This pin joins the two jaws of a 2 tonne beam clamp, and the hoist's hook hangs on its middle.

Measured from the pin's middle, on each side:
- an inner plate from 24 to 30 mm and an outer plate from 31 to 37 mm, both with 25.4 mm holes;
- then a standard washer, 17 mm bore, 30 mm outside and 3 mm thick.

It must:
- carry 19.6 kN at the middle, and 24.5 kN at proof without yielding;
- enter a hook whose mouth passes a 24 mm bar and whose bow is 20 mm wide, and keep that hook centred;
- let all four plates swing freely;
- go in after the jaws are painted, so without heat, and stay in for good.

Outdoor use, 3,000 a year.

Each plate pulls up with 4.9 kN, so the middle carries 4.9 × (27 + 34) = 299 Nm. The hook's mouth limits the diameter there. A shallow waist goes down to 22 mm and is still only 23.3 mm across the bow's width. It centres the hook and has no notch.

The stress is 299,000 / 1,045 = 286 MPa, or 357 at proof. Annealed 23MnB4 yields at 300 MPa, so the pin is turned soft and its middle is induction hardened 3 mm deep. The core then sees 357 × 16 / 22 = 260 MPa.

The ends stay soft. Their 17 mm tails are headed cold over the washers into domes 23 mm across, with no heat near the paint. The 25 mm body is 75 mm long against 74 mm over the plates. Its shoulders take the heading force and leave the plates free.

CAD program (CadQuery, mm):

```python
"""Load pin."""

import math

import cadquery as cq

DEPTH = 74
END_PLAY = 0.5  # at each shoulder of the load pin
PIN_D, WAIST_D, WAIST_L = 25, 22, 30
LEAD_IN = 1  # on the pin's shoulders, and on all tails before they are headed
PIN_HEAD_D, PIN_HEAD_H = 23, 7
WASHER_BORE = 17
WASHER_T = 3
WASHER_SEAT = DEPTH / 2 + END_PLAY


def dome(d, h):
    """A round rivet head that stands on z = 0."""
    r = (d * d / 4 + h * h) / (2 * h)
    a = math.asin(d / 2 / r) / 2
    return (
        cq.Workplane("XZ")
        .lineTo(d / 2, 0)
        .threePointArc((r * math.sin(a), h - r + r * math.cos(a)), (0, h))
        .close()
        .revolve(360, (0, 0, 0), (0, 1, 0))
    )


def make_pin_body():
    """The load pin between its washers, whose seats keep the heads from pinching the jaws."""
    waist = (
        cq.Workplane("XZ")
        .moveTo(PIN_D / 2, -WAIST_L / 2)
        .threePointArc((WAIST_D / 2, 0), (PIN_D / 2, WAIST_L / 2))
        .close()
        .revolve(360, (0, 0, 0), (0, 1, 0))
    )
    return (
        cq.Workplane("XY")
        .circle(PIN_D / 2)
        .extrude(WASHER_SEAT, both=True)
        .edges("%CIRCLE")
        .chamfer(LEAD_IN)
        .cut(waist)
    )


head = dome(PIN_HEAD_D, PIN_HEAD_H).translate((0, 0, WASHER_SEAT + WASHER_T))

result = (
    make_pin_body()
    .union(cq.Workplane("XY").circle(WASHER_BORE / 2).extrude(WASHER_SEAT + WASHER_T, both=True))
    .union(head)
    .union(head.mirror("XY"))
)
```
